Background: an exercise glove curls each finger separately. This piece closes the gap between the backs of the ring and middle fingers.

Datum: x across the hand, y toward the fingertips, with y = 0 on the line of the knuckles; millimetres.
- Joins the ring finger's cloth along a line through (-5, -6), (-4.2, 29), (-1.8, 40) and (-1.6, 51).
- Joins the middle finger's cloth along a line through (1.5, -6), (6.5, 30) and (7, 53).
- Its rear end, at y = -6, goes under the back of the hand.
- Beyond y = 50 the two fingers must be free of each other.
- One finger may close with 0.28 N·m at its knuckle while the other stays still.
- Worn on skin, flexed at every stroke, with unhemmed edges.
- 20,000 a year.

The piece has to stretch and must not fray, so it is 2 mm knit-faced neoprene, cut flat with a steel-rule die in one blank with the fingers' cloth. Both sides follow the given lines, with 20 mm radii where those lines bend.

The free choice is the notch between the fingers. Its root lies at y = 45.5, short of the 50 mm where the fingers must part. A finger that closes beside a still one pulls there with about 0.28 N·m / 45.5 mm = 6 N. A sharp V would start a tear, so the root is 3.2 mm wide with 1.8 mm radii, which makes it almost a half round.

From the root, two tongues run up along the fingers and taper to 1.2 and 1.5 mm. They carry the two side lines on to y = 51 and 53. The other corners get 0.5 mm radii.

The model, in FreeCAD:

```python
"""Middle web."""

import math

import FreeCAD as App
import Part
from FreeCAD import Vector

CLOTH = 2
WEBS = {
    ("Little", "Ring"): (((-31, 15.8, 204), 0, 4.5, 2), [(-5, -6, 0.5), (6.5, -6, 0.5), (6, 29, 20), (3.5, 44, 0.5), (2, 44, 0.5), (1.2, 28.5, 1.6), (-2.2, 28.5, 1.6), (-3, 35, 0.5), (-4.5, 35, 0.5)]),
    ("Ring", "Middle"): (((-7.5, 14.4, 203), 0, 5.5, 0), [(-5, -6, 0.5), (1.5, -6, 0.5), (6.5, 30, 20), (7, 53, 0.5), (5.5, 53, 0.5), (4, 45.5, 1.8), (0.8, 45.5, 1.8), (-0.4, 51, 0.5), (-1.6, 51, 0.5), (-1.8, 40, 20), (-4.2, 29, 20)]),
    ("Middle", "Index"): (((13, 14.1, 197), 0, 5.5, 3), [(-7, -5, 0.5), (5.5, -6, 0.5), (19.5, 49, 0.5), (18, 49.5, 0.5), (14.5, 42, 2.5), (10.5, 42, 2.5), (6.5, 59, 0.5), (5, 59, 0.5), (-1, 34, 20)]),
}
corners = WEBS["Ring", "Middle"][1]

# Each rounded corner as the start, middle and end of its arc
points = [Vector(x, y, 0) for x, y, radius in corners]
arcs = []
for i, (x, y, radius) in enumerate(corners):
    corner = points[i]
    back = (points[i - 1] - corner).normalize()
    ahead = (points[(i + 1) % len(points)] - corner).normalize()
    inward = (back + ahead).normalize()
    half = back.getAngle(ahead) / 2
    setback = radius / math.tan(half)
    arcs.append((
        corner + back * setback,
        corner + inward * (radius / math.sin(half) - radius),
        corner + ahead * setback,
    ))

edges = []
for i, (start, middle, end) in enumerate(arcs):
    edges.append(Part.Arc(start, middle, end).toShape())
    edges.append(Part.LineSegment(end, arcs[(i + 1) % len(arcs)][0]).toShape())

outline = Part.Face(Part.Wire(edges))
part = outline.extrude(Vector(0, 0, CLOTH))

result = part
Part.show(result)
```
